The front edge of a prosthetic forearm is a thin clear PETG neck, and it needs a stout rim that also seats three screw heads. We build 150 arms a year.

Take the neck's front edge as x = 0, with the elbow at negative x. The neck's outside measures 55.0 mm at x = 0 and 55.6 mm at x = -12. Three M3 x 12 pan-head screws, heads 5.6 mm across, enter radially at x = -6, at 35°, 155° and 275°. Their tips must reach a radius of 18.5 mm, in a metal insert inside the neck.

A release ring turns just ahead, from x = 0.2. Its latch button sweeps round at a radius of 31.6 mm and more, and reaches back to x = -1.8. The rim gets knocks, sweat and rain, and should look like one piece with the neck.

To look like one piece with the neck, the rim is clear PETG as well, and the same plastic cements well to itself. A plain ring with three holes is a turning job, finished on a mill.

The bore is slightly conical, 55.4 mm in front and 55.8 mm behind, and so follows the neck with a thin cement gap. The outside is 62 mm. That gives a wall of just over 3 mm and stays 0.6 mm under the latch button's sweep. The front face ends at x = 0, clear of the release ring, and the ring is 10.5 mm long, which leaves material on both sides of the screws.

Each screw has a 3.4 mm hole and an 8 mm flat recess, whose floor lies at a radius of 30.5 mm. From there a 12 mm screw ends at 18.5 mm, as asked. The outer edges are rounded to 1.2 mm, to spare sleeves and skin.

The model, in CadQuery:

```python
"""Collar. The shell's thick front rim is a ring of its own, cemented on, since a formed shell can't widen again."""

import cadquery as cq

COLLAR_D, COLLAR_LENGTH = 62, 10.5
COLLAR_SCREW_X, COLLAR_SCREWS, COLLAR_SEAT, COLLAR_RECESS = -6, (155, 275, 35), 30.5, 8
CORNER = 1.2

collar = (
    cq.Workplane("XZ")
    .moveTo(27.7, 0)
    .lineTo(COLLAR_D / 2 - CORNER, 0)
    .tangentArcPoint((COLLAR_D / 2, -CORNER), relative=False)
    .lineTo(COLLAR_D / 2, -COLLAR_LENGTH + CORNER)
    .tangentArcPoint((COLLAR_D / 2 - CORNER, -COLLAR_LENGTH), relative=False)
    .lineTo(27.9, -COLLAR_LENGTH)
    .close()
    .revolve(360, (0, 0, 0), (0, 1, 0))
)

# A screw hole and the recess for its head, along +x
screw = (
    cq.Workplane("YZ", origin=(COLLAR_D / 2 - 5, 0, COLLAR_SCREW_X))
    .circle(3.4 / 2)
    .extrude(5)
    .union(
        cq.Workplane("YZ", origin=(COLLAR_SEAT, 0, COLLAR_SCREW_X))
        .circle(COLLAR_RECESS / 2)
        .extrude(5)
    )
)
for angle in COLLAR_SCREWS:
    collar = collar.cut(screw.rotate((0, 0, 0), (0, 0, 1), angle))

result = collar
```
